- Fixed internal gear for both planetary stages of a robot joint. Stations are mm behind the front of four windows in the gear housing.
- Planets: 36 teeth, module 0.5, 20°, axes 13.5 from the centre. Three output planets at 2.25 to 11.25, three input planets at 17.3 to 21.3.
- Peak load: 593 N at each output mesh, 47 N m in all.
- Gear housing: windows 20 wide at the side centres of a 60 mm body, round room Ø57 between them. The gear shows in the windows and must end flush with the sides: R30 swells between R45 hollows 0.75 deep.
- Output bearing: outer ring Ø55, bore Ø52.5, ends at 0.5. A snap ring of Ø47.8 turns behind it, to 1.3, and the end of the output carrier, Ø45, to 2.0.
- Motor housing: clamping face at 8, between Ø56 and Ø59.96; centring bore Ø50 from 18 to a wall at 21.7.
- Greased; 1,500 needed yearly.

Two stages with equal planets can run in one set of 90 teeth, so one broach cuts them all, from 2.2 to 21.5.

The hollow flanks lie close round the planets: √(0.175 x 70 x 206,000/5.13) = 700 MPa at peak. 42CrMo4 bought at 30 HRC bears that. The gear is turned from tube, its lugs are milled, and the teeth are broached last, so no quench moves them.

Four lugs, 19.9 wide, take the torque. Their 0.1 mm of side play keeps them from fighting the centring, which a Ø49.99 sleeve does in the motor housing. They end at 8.04, so the clamping face nips them by 0.04.

At the front a Ø57.4 recess clears the bearing. Its floor, at 0.65, backs the outer ring with 0.15 mm for compound, and a Ø52 bore clears the snap ring. The tooth tips are opened from Ø44 to Ø44.2 to miss the planets' round roots.

The model, in CadQuery:

```python
"""Ring gear. z runs rearward from the gear housing's mounting face: the windows' front, zero in the brief, is at z = 8."""

from math import acos, cos, hypot, pi, radians, sin, sqrt, tan
import cadquery as cq

WIDTH = 60
HOLLOW_R = 45  # two hollows a side, tangent to the R30 swell between them
HOLLOW_DEPTH = 0.75
WINDOW_Z = 8  # a lug of the ring gear lies flush in a window on each side, the round spigot behind it
SPIGOT_Z = 16
WINDOW_W = 20
LEAD_IN = 0.3
REGISTER = 0.01  # on the diameter of a pilot that sets the gears' centres
MODULE = 0.5
PRESSURE_ANGLE = 20
RING_TEETH = 90
RING_THINNING = 0.024
PLANET_ANGLE = 30
OUTPUT_FACE, INPUT_FACE = 9, 4
RING_TIP_D = MODULE * (RING_TEETH - 1.6)  # shortened teeth: their tips clear the planets' round roots
WASHER_T = 0.2
END_PLAY = 0.05  # at each side of a planet
RUNNING_GAP = 0.3
MAIN_W = 6
MAIN_Z = 2.5
SNAP_GROOVE_W = 0.9
SNAP_LAND = 0.6
MAIN_END_Z = MAIN_Z + MAIN_W
CARRIER_Z = MAIN_END_Z + SNAP_GROOVE_W + SNAP_LAND
OUTPUT_PLANET_Z = CARRIER_Z + WASHER_T + END_PLAY
BACK_PLATE_Z = OUTPUT_PLANET_Z + OUTPUT_FACE + END_PLAY + WASHER_T
PLATE_T = 2.5
FIRST_CARRIER_Z = BACK_PLATE_Z + PLATE_T + RUNNING_GAP
PIN_COLLAR_T = 0.5
INPUT_PLANET_Z = FIRST_CARRIER_Z + PLATE_T + PIN_COLLAR_T
RING_BODY_D, RING_SLEEVE_D, RING_RECESS_D, RING_CLAMP_D = 54, 50, 57.4, 52
RING_TEETH_Z = CARRIER_Z + WASHER_T
RING_END_Z = INPUT_PLANET_Z + INPUT_FACE + 0.2
RING_STEP_Z = MAIN_END_Z + 0.15  # clear of the widest bearing, so that the lugs seat first; compound fills the gap
LUG_PLAY, LUG_ROOT_R = 0.1, 2.2  # the lugs take the torque, and leave the centring to the sleeve
LUG_END_Z = SPIGOT_Z + 0.04  # a nip: the housing screws clamp the lugs; compound takes up their side play and seals the windows


def polar(r, angle):
    """The point r out along a ray."""
    return r * cos(radians(angle)), r * sin(radians(angle))


def turned(points):
    """(diameter, z) corners revolved about the axis."""
    section = cq.Workplane("XZ").polyline([(d / 2, z) for d, z in points]).close()
    return section.revolve(360, (0, 0, 0), (0, 1, 0))


def toothed(count, tip_d, foot_d, root_d, thinning, start, crest=0.0):
    """Involute teeth, the first centred on the angle `start`; the flanks run from foot_d to tip_d."""
    alpha = radians(PRESSURE_ANGLE)
    base = MODULE * count * cos(alpha)

    def half_tooth(d):
        roll = acos(min(base / d, 1))
        return ((pi * MODULE / 2 - thinning) / (MODULE * count) + tan(alpha) - alpha - tan(roll) + roll) * 180 / pi

    mid_d, step = (foot_d + tip_d) / 2, 360 / count
    outline = cq.Workplane("XY").moveTo(*polar(foot_d / 2, start - half_tooth(foot_d)))
    for k in range(count):
        angle = start + k * step
        outline = (
            outline
            .threePointArc(polar(mid_d / 2, angle - half_tooth(mid_d)), polar(tip_d / 2, angle - half_tooth(tip_d)))
            .threePointArc(polar(tip_d / 2 + crest, angle), polar(tip_d / 2, angle + half_tooth(tip_d)))
            .threePointArc(polar(mid_d / 2, angle + half_tooth(mid_d)), polar(foot_d / 2, angle + half_tooth(foot_d)))
            .threePointArc(polar(root_d / 2, angle + step / 2), polar(foot_d / 2, angle + step - half_tooth(foot_d)))
        )
    return outline.close()


def ring_teeth():
    """The toothed bore of the ring gear, with round roots and a tooth toward each planet."""
    return toothed(RING_TEETH, MODULE * (RING_TEETH + 2.1), RING_TIP_D, RING_TIP_D, -RING_THINNING, PLANET_ANGLE + 180 / RING_TEETH, 0.25 * MODULE)


def lugged_body():
    """The ring gear's body with its four lugs, which end flush with the wavy sides."""
    swell = WIDTH / 2
    out = swell - HOLLOW_DEPTH + HOLLOW_R
    aside = sqrt((swell + HOLLOW_R) ** 2 - out ** 2)
    touch = aside * swell / (swell + HOLLOW_R)
    edge = (WINDOW_W - LUG_PLAY) / 2
    height = LUG_END_Z - WINDOW_Z

    def hollow(y):
        return out - sqrt(HOLLOW_R ** 2 - (abs(y) - aside) ** 2), y

    lug = (
        cq.Workplane("XY", origin=(0, 0, WINDOW_Z))
        .moveTo(0, -edge)
        .lineTo(*hollow(-edge))
        .threePointArc(hollow(-(edge + touch) / 2), hollow(-touch))
        .threePointArc((swell, 0), hollow(touch))
        .threePointArc(hollow((edge + touch) / 2), hollow(edge))
        .lineTo(0, edge)
        .close()
        .extrude(height)
    )
    body = cq.Workplane("XY", origin=(0, 0, WINDOW_Z)).circle(RING_BODY_D / 2).extrude(height)
    for angle in (0, 90, 180, 270):
        body = body.union(lug.rotate((0, 0, 0), (0, 0, 1), angle))
    return (
        body.edges("|Z")
        .filter(lambda e: abs(hypot(e.Center().x, e.Center().y) - RING_BODY_D / 2) < 0.01)
        .fillet(LUG_ROOT_R)
    )


RING_PILOT_D = RING_SLEEVE_D - REGISTER
RING_BLANK_BORE = RING_TIP_D - 0.2
RING_SLEEVE = [(RING_PILOT_D, LUG_END_Z), (RING_PILOT_D, RING_END_Z - LEAD_IN), (RING_PILOT_D - 2 * LEAD_IN, RING_END_Z)]
RING_RECESS = [(RING_RECESS_D, WINDOW_Z), (RING_RECESS_D, RING_STEP_Z), (RING_CLAMP_D, RING_STEP_Z), (RING_CLAMP_D, RING_TEETH_Z),
               (RING_BLANK_BORE + 4 * LEAD_IN, RING_TEETH_Z), (RING_BLANK_BORE, RING_TEETH_Z + 2 * LEAD_IN)]
RING_MOUTH = [(RING_BLANK_BORE + 4 * LEAD_IN, RING_END_Z), (RING_BLANK_BORE, RING_END_Z - 2 * LEAD_IN)]

ring = lugged_body().union(turned([(0, LUG_END_Z), *RING_SLEEVE, (0, RING_END_Z)]))
# the step that backs the output bearing, room for its snap ring, and a lead-in at each end of the teeth
ring = ring.cut(turned([(0, WINDOW_Z), *RING_RECESS, *RING_MOUTH[::-1], (0, RING_END_Z)]))
ring = ring.cut(ring_teeth().extrude(RING_END_Z))

result = ring
```
